Fixed top part of a drone's three-axis camera gimbal. Datum: the yaw motor's mounting face, z 0, on the yaw axis; y aft, z up, in mm.

- Yaw motor: hangs below, 27 diameter and 9 high. Two M2 screws at y ±7, driven from above; leads pass up its 6 mm shaft, and its own lead comes out 7.5 from the axis, midway between +x and aft.
- A plate on rubber dampers lies at z 17.5, with 2.2 screws from above at x ±10.5.
- Between them is the nose's deck, z 9.5 to 11, with a slot 31 × 13. Nothing may touch it as the dampers move.
- Control board: 14 × 25 × 3.5, above the motor's screws.
- The yaw arm, 20 wide and 1.5 thick, turns directly below the motor. Its end is round about the yaw axis, and at 0° it points aft. It needs ±90° but must not wind up its leads.
- Load: 3.5 N hanging, 0.03 N m of yaw torque.
- 2,000 a year.

This part joins the motor to the plate, houses the board and stops the arm. One injection moulding in PA6-GF30 does all three.

It is a cup 32 mm across and 4 mm high, with a 1.5 mm floor that the motor's screws clamp. The control board's top is at z 7, which leaves 2.5 mm below the deck for the dampers to move. Only two 5.2 mm posts pass the slot, with more than 2 mm of room at its ends. They rise to z 17.5 and have 7 mm pilot holes for the screws.

Two ledges hold the control board at z 3.5, above the screw heads. A 6 mm hole passes the leads from the shaft, and a 3.5 mm hole beside it the motor's own lead.

A tooth on the front reaches down past the motor to the arm's level. It stands clear of the arm's round end but meets its straight edge well beyond 90°, so the leads can't wind up. At peak torque it takes about 3 N, as the edge bears on it 10 mm along the arm from the axis.

The part in FreeCAD (millimetres):

```python
"""Gimbal base."""

import math
import FreeCAD as App
import Part
from FreeCAD import Vector

HOOD_DECK = 85.5
GIMBAL_AT = (0, 39, 32.5)
DAMPER_HEIGHT = 6.5
POST_X = 10.5
GIMBAL_MOTOR_D, GIMBAL_MOTOR_LENGTH, GIMBAL_MOTOR_HOLES, GIMBAL_MOTOR_BORE = 27, 9, 14, 6
ARM_SHEET = 1.5
YAW_SEAT = 33
BASE_RIM = 4
BASE_LEDGE = 3.5
STATOR_WINDOW = (7.5, 3.5)
PILOT = 1.8


def slope(degrees):
    return math.tan(math.radians(degrees))


def block(x0, x1, y0, y1, z0, z1):
    return Part.makeBox(abs(x1 - x0), abs(y1 - y0), abs(z1 - z0), Vector(min(x0, x1), min(y0, y1), min(z0, z1)))


def pin(start, end, d, draft):
    """A round boss or hole, d across at its start, that narrows toward its end by the draft."""
    way = Vector(*end) - Vector(*start)
    return Part.makeCone(d / 2, d / 2 - way.Length * slope(draft), way.Length, Vector(*start), way)


def rectangle(x0, x1, y0, y1, z):
    return Part.makePolygon([Vector(x0, y0, z), Vector(x1, y0, z), Vector(x1, y1, z), Vector(x0, y1, z), Vector(x0, y0, z)])


def prism(x0, x1, y0, y1, start, end, draft):
    """The rectangle carried along z from start to end; its sides lean in by the draft."""
    inset = abs(end - start) * slope(draft)
    return Part.makeLoft([
        rectangle(x0, x1, y0, y1, start),
        rectangle(x0 + inset, x1 - inset, y0 + inset, y1 - inset, end),
    ], True, True)


BASE_FLOOR = YAW_SEAT + GIMBAL_MOTOR_LENGTH
BASE_POSTS = HOOD_DECK + DAMPER_HEIGHT - GIMBAL_AT[2] - BASE_FLOOR
GIMBAL_HOLES = [(0, -GIMBAL_MOTOR_HOLES / 2), (0, GIMBAL_MOTOR_HOLES / 2)]

base = pin((0, 0, BASE_RIM), (0, 0, 0), 32, 1)
base = base.cut(pin((0, 0, BASE_RIM), (0, 0, ARM_SHEET), 29.6, 1))

bosses = [pin((x, 0, 1), (x, 0, BASE_POSTS), 5.2, 0.6) for x in (-POST_X, POST_X)]
bosses += [block(-3, 3, y * 10, y * 15, 1, BASE_LEDGE) for y in (-1, 1)]  # ledges for the gimbal's controller
bosses.append(prism(-2.5, 2.5, -GIMBAL_MOTOR_D / 2 - 2.1, -GIMBAL_MOTOR_D / 2 - 0.4, 0.5, -GIMBAL_MOTOR_LENGTH - ARM_SHEET, 0.6))  # stops the arm before its leads wind up
base = base.multiFuse(bosses).removeSplitter()

holes = [pin((x, 0, BASE_POSTS), (x, 0, BASE_POSTS - 7), PILOT + 0.05, 0.5) for x in (-POST_X, POST_X)]
holes += [Part.makeCylinder(1.1, 6, Vector(x, y, -3)) for x, y in GIMBAL_HOLES]
holes.append(Part.makeCylinder(GIMBAL_MOTOR_BORE / 2, 6, Vector(0, 0, -3)))
window = math.radians(45)
holes.append(Part.makeCylinder(STATOR_WINDOW[1] / 2, 6, Vector(STATOR_WINDOW[0] * math.cos(window), STATOR_WINDOW[0] * math.sin(window), -3)))
for hole in holes:
    base = base.cut(hole)

result = base.removeSplitter()
Part.show(result)
```
